Across the back of a kiosk's steel tower, one member closes the top of the door opening and backs the joint between the door and the panel above it. Take as datum the middle of the opening, on the rear face of the two 1.2 mm jamb lips: their edges lie 98.6 mm to each side, lean inward by 3° going up, and have notches 4.1 mm deep and 10.2 mm high at datum height; the door ends 2 mm below the datum, the upper panel starts level with it, and a foam seal 8 mm wide lies from 1 to 9 mm below. A 3 mm anchor plate for the door's stop strap is welded to this member and to one jamb lip with its upper edge 11.1 mm below the datum, and can pull 275 N rearward at 35 mm from the middle. There is 40 mm of depth inside, and 1,200 are needed a year.

The strap's pull decides the section. If this member took all of it, the moment would be 275 × 63.5 × 133.5/197 = 11,800 N mm. A flat strip would bend, so I fold a channel from 1.5 mm DC01, 22 mm wide and 16 mm deep, open toward the inside. Its section modulus is about 184 mm³, which gives 64 MPa, well under the 140 MPa or so at which this steel yields.

The 22 mm web backs both panel edges and the seal. Its lower flange comes within 0.1 mm of the anchor plate's edge, ready for the weld.

The ends are cut at the jambs' 3° slant with a 0.1 mm gap. A tongue 10 mm wide at each end drops into the notch, so the piece finds its height without a fixture. The notches go right through the lips and don't stop it fore and aft, so for welding I clamp a straight bar across the lips' rear faces, and the web against that bar, which holds it flush. Laser cutting gives both the slant and the tongues, and a gooseneck punch reaches into the narrow channel.

The part in build123d (millimetres):

```python
"""Lintel: x across, y up the back, z rearward from the lips' rear face; the brief's datum lies at x = 0, y = 895, z = 0."""

import math
from build123d import *

SKIN = 1.5  # sheet of the channel, and its inside bend radius
SEAM = 0.1  # gap at a welded seam
TONGUE = (4, 10)
FOOT_W = 411
TAPER = 3  # every wall leans in by this
JAMB_LIP = 60
LINTEL_V = 895
SILL_W = 22
SILL_H = 16


def sin(degrees):
    return math.sin(math.radians(degrees))


def cos(degrees):
    return math.cos(math.radians(degrees))


SLANT = math.degrees(math.atan(sin(TAPER)))  # of the back's edges, in its own plane
DOWN = (Align.CENTER, Align.CENTER, Align.MAX)


def pair(dx, about=(0, 0)):
    return [(about[0] - dx, about[1]), (about[0] + dx, about[1])]


def bent(points, t=SKIN, radii=None):
    """Section of a bent sheet. The points run along one skin, the metal lies to their left, and radii are the inside ones."""
    points = [Vector(p) for p in points]
    ways = [(b - a).normalized() for a, b in zip(points, points[1:])]
    lefts = [Vector(-w.Y, w.X) for w in ways]
    with BuildSketch() as section:
        with BuildLine():
            for depth in (0, t):
                last = points[0] + lefts[0] * depth
                for k, radius in enumerate(radii or [t] * (len(points) - 2)):
                    hand = math.copysign(1, ways[k].cross(ways[k + 1]).Z)
                    reach = radius + t if hand > 0 else -radius
                    centre = points[k + 1] + (lefts[k] + lefts[k + 1]) * (reach / (1 + lefts[k].dot(lefts[k + 1])))
                    arc = [centre - n * (reach - depth) for n in (lefts[k], (lefts[k] + lefts[k + 1]).normalized(), lefts[k + 1])]
                    if (arc[0] - last).length > 1e-6:
                        Line(last, arc[0])
                    ThreePointArc(*arc)
                    last = arc[2]
                if (points[-1] + lefts[-1] * depth - last).length > 1e-6:
                    Line(last, points[-1] + lefts[-1] * depth)
            Line(points[0], points[0] + lefts[0] * t)
            Line(points[-1], points[-1] + lefts[-1] * t)
        make_face()
    return section.sketch


def jamb_x(v, inset):
    """How far from the middle of the back a line lies that is inset from its edge."""
    return FOOT_W / 2 - v * sin(TAPER) - inset / cos(SLANT)


def between_jambs(low, high, inset):
    return [Vector(side * jamb_x(v, inset), v) for side, v in ((1, low), (1, high), (-1, high), (-1, low))]


v = LINTEL_V

half = SILL_W / 2
with BuildPart() as channel:
    extrude(Plane.YZ * bent([(v + half, -SILL_H), (v + half, 0), (v - half, 0), (v - half, -SILL_H)]), amount=FOOT_W / 2, both=True)
    with BuildSketch():
        Polygon(*between_jambs(v - SILL_W, v + SILL_W, JAMB_LIP + SEAM), align=None)
    extrude(amount=2 * SILL_H, both=True, mode=Mode.INTERSECT)
    with Locations(*pair(jamb_x(v, JAMB_LIP), (0, v))):
        Box(2 * TONGUE[0], TONGUE[1], SKIN, align=DOWN)

result = channel.part
```
